- Roof and upper side walls of a fan-cooled mains power supply, 210 long, 103 wide, 84 high. It closes over a lower half and is earthed.
- Datum: x from the front edge, y from the centre (left positive, seen from the front), z from the case's underside.
- The lower half's walls end at z 45.2 left and 31.7 right. Its lips continue inside, outer faces at y ±50.5, with M3 threads: left z 50, x 17.5 and 147; right z 36.5, x 30.5, 111.5 and 191.
- Other M3 threads behind the walls (x, z): right, heat sink (30.5, 45.5), (86, 45.5), (58, 72) and frames (6.5, 60), (204.5, 56); left, frame (6.5, 77).
- A 0.7 kg board hangs from six bought flush-head standoffs for 4.2 holes, at (x, y) (16.5, ±43.5), (202, ±43.5), (97, 13.5), (157, −43.5).
- It slides into a bay 106 x 86; nothing may catch.
- 50,000 a year.

The shell has to carry a board, conduct to earth and stay smooth outside. One U of 1 mm galvanised steel does this without paint, and at this volume it comes from a progressive die.

The walls differ because the lower half's do. Measured from the roof, the left is 38.5 high and the right 52, so they end at z 45.5 and 32 and leave a seam of 0.3. The tall right wall gives the heat sink's three screws a place in the same piece as its board.

All eleven screw holes are countersunk, 5.6 wide at the face and 4.2 below, so the heads lie flush. The cone is 0.7 deep and leaves 0.3 of straight edge, which is why the screws need low, undercut heads.

Six plain 4.2 holes in the roof take the standoffs, whose heads also end flush. Bends have an inside radius of 1, and the free corners are rounded to 0.5 for the hands that fit it.

The model, in CadQuery:

```python
"""Upper shell. Drawn roof down, as it is bent."""

import cadquery as cq

LENGTH, WIDTH, HEIGHT = 210, 103, 84
SHEET, BEND_R = 1, 1
WALL_Y = WIDTH / 2
LEFT, RIGHT = 1, -1
SEAM = {LEFT: 45.5, RIGHT: 32}  # lower edges of the upper shell
LIP_HIGH = 9
CORNER_R = 0.5
FRONT_SCREW_X, REAR_SCREW_X = 6.5, 204.5
FRONT_SCREWS = [(RIGHT, FRONT_SCREW_X, 11), (RIGHT, FRONT_SCREW_X, 60), (LEFT, FRONT_SCREW_X, 7), (LEFT, FRONT_SCREW_X, 77)]
REAR_SCREWS = [(RIGHT, REAR_SCREW_X, 56), (LEFT, REAR_SCREW_X, 25)]
LIP_SCREWS = [(side, x, SEAM[side] + LIP_HIGH / 2) for side, row in ((RIGHT, (30.5, 111.5, 191)), (LEFT, (17.5, 147))) for x in row]
INPUT_SINK_SCREWS = [(RIGHT, 30.5, 45.5), (RIGHT, 86, 45.5), (RIGHT, 58, 72)]
OUTPUT_SINK_SCREWS = [(LEFT, x, z) for x in (105.5, 138) for z in (18, 38)]
SIDE_SCREWS = FRONT_SCREWS + REAR_SCREWS + LIP_SCREWS + INPUT_SINK_SCREWS + OUTPUT_SINK_SCREWS
HEAD_D, SUNK_HOLE = 5.6, 4.2
STANDOFF_D = 4.2
STANDOFFS = [(x, y) for x in (16.5, 202) for y in (-43.5, 43.5)] + [(97, -13.5), (157, 43.5)]


def on_wall(side, x, z, y=WALL_Y):
    """Plane on a side wall, its normal outward."""
    return cq.Plane(origin=(x, side * y, z), xDir=(1, 0, 0), normal=(0, side, 0))


def channel(wide, right, left, length):
    """Bent sheet along x, with walls up to the heights right and left."""
    outer = wide / 2
    inner = outer - SHEET
    bend = BEND_R + SHEET
    flat = outer - bend
    return (
        cq.Workplane("YZ")
        .moveTo(-outer, right)
        .lineTo(-outer, bend)
        .tangentArcPoint((-flat, 0), relative=False)
        .lineTo(flat, 0)
        .tangentArcPoint((outer, bend), relative=False)
        .lineTo(outer, left)
        .lineTo(inner, left)
        .lineTo(inner, bend)
        .tangentArcPoint((flat, SHEET), relative=False)
        .lineTo(-flat, SHEET)
        .tangentArcPoint((-inner, bend), relative=False)
        .lineTo(-inner, right)
        .close()
        .extrude(length)
    )


def round_corners(sheet):
    return sheet.edges("|Y").filter(lambda edge: abs(edge.Length() - SHEET) < 0.01).fillet(CORNER_R)


def sink_heads(sheet, planes):
    for plane in planes:
        sheet = sheet.copyWorkplane(cq.Workplane(plane)).cskHole(SUNK_HOLE, HEAD_D, 90, depth=SHEET + 0.1)
    return sheet


def standoff_holes(sheet):
    return sheet.cut(cq.Workplane("XY").pushPoints(STANDOFFS).circle(STANDOFF_D / 2).extrude(SHEET))


shell = channel(WIDTH, HEIGHT - SEAM[LEFT], HEIGHT - SEAM[RIGHT], LENGTH)
shell = round_corners(shell)
shell = sink_heads(shell, [on_wall(-side, x, HEIGHT - z) for side, x, z in SIDE_SCREWS if z > SEAM[side]])
shell = standoff_holes(shell)

result = shell
```
